One upright pin hinges the head of a robot fish to its body and carries a loose ornamental disc below. It goes in from underneath and must come out again for service. Heights are from the underside of the disc's bush; every hole is 2.4 mm.

| Neighbour | Height, mm |
|---|---|
| Disc bush, rests on the pin | 0 to 4 |
| Body, lower lug | 4.5 to 6.9 |
| Head, cross stay | 7.3 to 8.8 |
| Body, upper shelf | 41.8 to 43.8 |
| Head, blind hub | 43.9 to 50.5 |

- A 1.5 mm E-clip, 0.4 thick, will lie on the stay.
- The head swings 10 degrees each way, moved only by the current.
- A push on the nose loads the pin with 27 N, between shelf and hub.
- The fish floats at the weight of water, so spare the grams.
- Always wet. 20,000 a year.

The current has to turn the head, so the pin must run easily in wet plastic holes. Acetal does that without grease. Steel would be stronger, but for 0.22 cm³ it would add 1.4 g, which more foam would have to carry.

The pin is 2.2 mm across, with 0.2 mm of play, and 50 mm long above its head. It stops 0.5 mm short of the hub's floor, so it can't jack the head up. A 0.3 mm chamfer leads it through the holes.

Its head, 3.7 mm across and 2.8 high, holds up the disc's bush. The clip's groove starts at 8.7 mm, just at the stay's top, and is 0.5 wide with a 1.5 mm core. That weak section lies outside the gap between lug and stay, where a knock shears the pin.

The 27 N act on the full section: 27 / 3.8 mm² = 7 MPa, which acetal carries easily.

The part in CadQuery (millimetres):

```python
"""Neck shaft."""

import cadquery as cq

NECK_D = 2.2
NECK_TOP = 26
NECK_HEAD_D, NECK_HEAD_H = 3.7, 2.8
STAY_Z = -17.2
STAY_T = 1.5
CLIP_GROOVE = 1.5
CLIP_T = 0.4
DISC_Z = -24.5


def ring(bore, d, t):
    return cq.Workplane("XY").circle(d / 2).circle(bore / 2).extrude(t)


shaft = (
    cq.Workplane("XY")
    .circle(NECK_D / 2)
    .extrude(NECK_TOP - 0.5 - DISC_Z)
    .union(cq.Workplane("XY").circle(NECK_HEAD_D / 2).extrude(-NECK_HEAD_H))
    .faces("<Z or >Z")
    .edges()
    .chamfer(0.3)
    .cut(
        ring(CLIP_GROOVE, NECK_HEAD_D, CLIP_T + 0.1).translate(
            (0, 0, STAY_Z + STAY_T - DISC_Z - 0.1)
        )
    )
)

result = shaft
```
